Design the axle for a guide wheel that keeps a carriage from swaying sideways. The wheel is 90 mm in diameter with a sleeve of 25 mm bore, 32 mm long. It lies flat, so its axle is upright, and it reaches through an opening in a carriage plate to roll on a rail.

Datum: the plate's outer face and the wheel's mid-height.
- The rail's face is 34.5 mm behind the outer face. Allow about 1.5 mm of shims between axle and plate, for setting the wheel.
- Along the axle the opening is 44 mm wide and reaches 42 mm above and below the middle.
- The plate has M8 threads 56 mm above and below the middle.

The wheel is rated at 2,700 N, pressing squarely away from the rail. The sleeve doesn't turn on the axle. Volume is 240 a year.

The wheel's radius puts its axis 45 − 34.5 = 10.5 mm outside the plate. With 1.5 mm of shims, the axle's seats must lie 9 mm from its axis, so I mill the ends to 18 mm across flats.

The piece is turned from C45, 140 mm long and 25.01 mm in diameter, which holds the wheel's sleeve firmly. Circlips in grooves at ±16 mm keep the sleeve in place. The flats start 38 mm from the middle, inside the opening, because the full round would otherwise touch the plate. Both sides are flat, so the screw heads also have a true seat. Plain 9 mm holes at ±56 mm take the M8 screws.

At 2,700 N each screw position carries 1,350 N. The moment in the middle is 65 N·m, which makes 42 MPa in a 25 mm round.

The model, in build123d:

```python
"""Side axle. It stands along z, with z = 0 at the wheel's mid-height.
The origin lies on its axis, 10.5 mm outside the plate's outer face, and x is square to the plate."""

import math
from build123d import *

WHEEL_W = 32
WHEEL_BORE = 25
SIDE_AXLE_L = 140
SIDE_AXLE_FLATS = 18
SIDE_AXLE_SEAT = 38
SIDE_AXLE_SCREW = 56
CLEAR = {4: 4.5, 5: 5.5, 6: 6.6, 8: 9, 10: 11, 12: 13.5, 14: 15.5, 16: 17.5}  # ISO 273 medium
EX, EY, EZ = Vector(1, 0, 0), Vector(0, 1, 0), Vector(0, 0, 1)
BOTH = (-1, 1)
CUT = Mode.SUBTRACT


def at(x, y, z, up=EZ, along=None):
    return Plane((x, y, z), x_dir=along or (EY if abs(up.X) > 0.9 else EX), z_dir=up).location


def block(x0, x1, y0, y1, z0, z1, mode=Mode.ADD):
    with Locations(((x0 + x1) / 2, (y0 + y1) / 2, (z0 + z1) / 2)):
        Box(abs(x1 - x0), abs(y1 - y0), abs(z1 - z0), mode=mode)


def boss(d, length, points=((0, 0),), way=EZ, mode=Mode.ADD):
    """A cylinder from each point along the way."""
    with Locations(*[at(*Vector(p), way) for p in points]):
        Cylinder(d / 2, length, align=(Align.CENTER, Align.CENTER, Align.MIN), mode=mode)


def holes(d, depth, points=((0, 0),), way=EZ):
    boss(d, depth, points, way, CUT)


def outline(points, radius=0):
    with BuildSketch() as sketch:
        with BuildLine():
            Polyline(*points, close=True)
        make_face()
        if radius:
            fillet(sketch.vertices(), radius)
    return sketch.sketch


def turned(profile, mode=Mode.ADD, place=Location()):
    """Revolves (diameter, height) corners about z."""
    revolve(place * (Plane.XZ * outline([(d / 2, z) for d, z in profile])), Axis.Z.located(place), mode=mode)


def circlip_grooves(d, faces):
    """DIN 471 grooves; each begins at a face and runs away from the middle."""
    root, wide = CIRCLIPS[d][1:3]
    for z in faces:
        far = z + math.copysign(wide, z)
        turned([(root, z), (d + 2, z), (d + 2, far), (root, far)], CUT)


CIRCLIPS = {25: (1.2, 23.9, 1.3), 30: (1.5, 28.6, 1.6), 40: (1.75, 37.5, 1.85)}  # thickness, groove diameter and width
SEAT_FIT = 0.01

with BuildPart() as axle:
    Cylinder((WHEEL_BORE + SEAT_FIT) / 2, SIDE_AXLE_L)
    chamfer(axle.edges().filter_by(GeomType.CIRCLE), 1)
    circlip_grooves(WHEEL_BORE, (-WHEEL_W / 2, WHEEL_W / 2))
    for s in BOTH:
        for k in BOTH:
            block(s * SIDE_AXLE_FLATS / 2, s * WHEEL_BORE, -WHEEL_BORE, WHEEL_BORE, k * SIDE_AXLE_SEAT, k * SIDE_AXLE_L, CUT)
    holes(CLEAR[8], SIDE_AXLE_FLATS, [(-SIDE_AXLE_FLATS / 2, 0, k * SIDE_AXLE_SCREW) for k in BOTH], EX)

result = axle.part
```
